The button releases the handle of a drive tray. A technician presses it with a thumb, normally with 4 to 7 N, sometimes with 20.

Measure x and z from the button's axis, and y from the back of the tray's front cage, negative toward the user; all in mm. The bezel's face is at y -26.5. Round the button it is scooped back, to y -25.3 at the hole's rim and y -24.4 above and below, so that the thumb can follow the button in. The button slides along y in a hole of 11.0 x 10.2 (x by z) with 1 mm corners, narrowing forward by 0.6 degree a side. The hole's rear rim, at y -19.4, is the only thing that can keep the button from falling out forwards. It goes in from behind, where there is room to z ±10.5 and x ±8.

At rest it must just reach the latch lever's round nose, at x 0, y -13.0, 5 mm high, which pushes back. Travel is 2.6, stopped by the lever. Visible plastic should be V-0. Make 300,000 a year.

PC-ABS V-0, moulded, with 0.6 degree of draft to match the hole. The body is 10.6 x 9.8, so it runs with 0.2 mm of play on each side, and its face lies 0.1 behind the bezel's.

A shoulder above and below, 1.4 high and 1.4 thick, meets the hole's rear rim and keeps the button in. It is also where the mould parts, so no seam line runs on the sliding faces.

The body is hollow, with side walls of 1.4 and a front of 1.6, to avoid deep sink marks. A blade, 1.4 thick and 9.2 wide, runs from the front wall back to y -13.0 and pushes on the lever's nose. Even 20 N puts under 2 MPa on its cross-section. But its root is 88% as thick as the front wall, and 117% at the middle of the dimple, which leaves only 1.2 of that wall. About 60% is usual, so a sink line will probably show across the face. That harms only the looks. If it matters, make the blade 0.9 thick at the root and the front wall 0.4 thicker behind the dimple, so that 1.6 is left there too; 20 N then still puts under 4 MPa on its thinner end.

A dimple 0.4 deep in the face shows the thumb where to press.

CAD program (FreeCAD, mm):

```python
"""Button."""

import math

import FreeCAD as App
import Part
from FreeCAD import Vector

FRONT = -26.5
WALL = 1.6
DRAFT = 0.6
BUTTON = (10.6, 9.8)
DIMPLE_R = 5.2
DIMPLE_DEPTH = 0.4
SLEEVE_END = -19.4
BUTTON_WALL = 1.4
BLADE_T = 1.4
BLADE_END = -13


def rounded(width, height, radius, y):
    """A centred rectangle with rounded corners."""
    x, z = width / 2 - radius, height / 2 - radius
    arcs = []
    for cx, cz, start in ((x, z, 0), (-x, z, 90), (-x, -z, 180), (x, -z, 270)):
        angles = [math.radians(start + step) for step in (0, 45, 90)]
        points = [
            Vector(cx + radius * math.cos(a), y, cz + radius * math.sin(a))
            for a in angles
        ]
        arcs.append(Part.Arc(*points))
    edges = []
    for i, arc in enumerate(arcs):
        following = arcs[(i + 1) % 4]
        edges.append(arc.toShape())
        edges.append(Part.LineSegment(arc.EndPoint, following.StartPoint).toShape())
    return Part.Wire(edges)


def drafted(width, height, radius, back, front, fillet):
    """A rounded block that narrows to the front, with its front edges filleted."""
    inset = (back - front) * math.tan(math.radians(DRAFT))
    block = Part.makeLoft(
        [
            rounded(width, height, radius, back),
            rounded(width - 2 * inset, height - 2 * inset, radius - inset, front),
        ],
        True,
        True,
    )
    edges = [e for e in block.Edges if all(abs(v.Y - front) < 1e-5 for v in e.Vertexes)]
    return block.makeFillet(fillet, edges)


(w, h), face, wall = BUTTON, FRONT + 0.1, BUTTON_WALL

button = drafted(w, h, 0.9, SLEEVE_END, face, 0.5)

shoulder = Part.Face(rounded(w, h + 2 * wall, 0.5, SLEEVE_END)).extrude(Vector(0, wall, 0))

hollow = drafted(w - 2 * wall, h - 2 * wall, 0.8, SLEEVE_END + wall, face + WALL, 0.4)

x, z = (w - wall) / 2, BLADE_T / 2
inset = (BLADE_END - face - WALL) * math.tan(math.radians(DRAFT))
blade = Part.makeWedge(
    -x, face + WALL, -z, -z + inset, -x + inset,
    x, BLADE_END, z, z - inset, x - inset,
)

# dimple for the finger
dimple = Part.makeSphere(DIMPLE_R, Vector(0, face + DIMPLE_DEPTH - DIMPLE_R, 0))

result = button.fuse(shoulder).cut(hollow).fuse(blade).cut(dimple).removeSplitter()
Part.show(result)
```
